- The job: fix the lower run of an endless GT2 belt to a slide, without slip, in a laboratory plate washer.
- Datum: the slide's flat ear, under the middle of the belt; x across the belt, y along it.
- The belt is 6 wide with a 2 mm pitch and lies with its 0.64 thick back on the ear, teeth up.
- The ear ends at x 5 and is 24 long. A wall of the slide rises at x -16.
- M3 threads in the ear at x -8.5, y ±6.
- The belt's upper run passes straight above, its teeth about 12 over the ear. Screws are driven from above with the belt in place.
- Belt pull: 40 N at most, in both directions.
- Quantity: 300 a year.

Friction alone would depend on how hard the screws are tightened, so the clamp holds the belt by its teeth. Eleven whole grooves on a 2 mm pitch share 40 N, under 4 N a tooth. They are 1.2 wide and 0.8 deep. Two more of the same size, at y ±12, are cut half open by the plate's ends. The belt's next teeth lie half under the plate there; without a groove they would stand about 0.8 too high for the step, and the plate would not sit down.

The clamp is a 19 x 24 x 4 plate of 6061, milled from flat bar and anodised. A step of 0.6 over the belt's half leaves room for the back, which is 0.64 thick and so gets a slight squeeze. The other half rests on the ear as a heel.

Both screws go through the heel, 8.5 beside the belt's middle. There a key passes the upper run, which screws on the belt's centre line would not allow. The step starts 1.5 beside the belt's edge, and the grooves run out through the free end, so that a small cutter can enter from the side.

The model, in FreeCAD:

```python
"""Belt clamp. Origin: on the ear, under the middle of the belt."""

import FreeCAD as App
import Part
from FreeCAD import Vector


def pair(middle, pitch):
    return [middle - pitch / 2, middle + pitch / 2]


CLEAR = {3: 3.4, 4: 4.5}
BELT_X = 138
BELT_W = 6
EAR_L = 24
EAR_END = BELT_X + 5
CLAMP_W, CLAMP_T, CLAMP_SCREW_X, CLAMP_SCREWS, CLAMP_GAP, TOOTH_PITCH, GROOVE_W, GROOVE_DEEP = 19, 4, 129.5, 12, 0.6, 2, 1.2, 0.8


def slab(x, y, z):
    """A block between two values on each axis."""
    return Part.makeBox(x[1] - x[0], y[1] - y[0], z[1] - z[0], Vector(x[0], y[0], z[0]))


def groove(x, y):
    """A groove with a round end about x, y, open at the plate's end."""
    r = GROOVE_W / 2
    end = x + 2 * BELT_W
    a, b = Vector(x, y + r, CLAMP_GAP), Vector(x, y - r, CLAMP_GAP)
    c, d = Vector(end, y - r, CLAMP_GAP), Vector(end, y + r, CLAMP_GAP)
    outline = Part.Wire([
        Part.Arc(a, Vector(x - r, y, CLAMP_GAP), b).toShape(),
        Part.LineSegment(b, c).toShape(),
        Part.LineSegment(c, d).toShape(),
        Part.LineSegment(d, a).toShape(),
    ])
    return Part.Face(outline).extrude(Vector(0, 0, GROOVE_DEEP))


CLAMP_END, CLAMP_STEP = EAR_END - BELT_X, -BELT_W / 2 - 1.5
CLAMP_GROOVES = [(CLAMP_STEP + 1, TOOTH_PITCH * k) for k in range(-6, 7)]  # the outer two are half open, for the teeth under the plate's ends

clamp = slab((CLAMP_END - CLAMP_W, CLAMP_END), pair(0, EAR_L), (0, CLAMP_T))
clamp = clamp.cut(slab((CLAMP_STEP, CLAMP_END), pair(0, EAR_L), (0, CLAMP_GAP)))
for x, y in CLAMP_GROOVES:
    clamp = clamp.cut(groove(x, y))
for y in pair(0, CLAMP_SCREWS):
    clamp = clamp.cut(Part.makeCylinder(CLEAR[3] / 2, CLAMP_T + 2, Vector(CLAMP_SCREW_X - BELT_X, y, -1)))

result = clamp.removeSplitter()
Part.show(result)
```
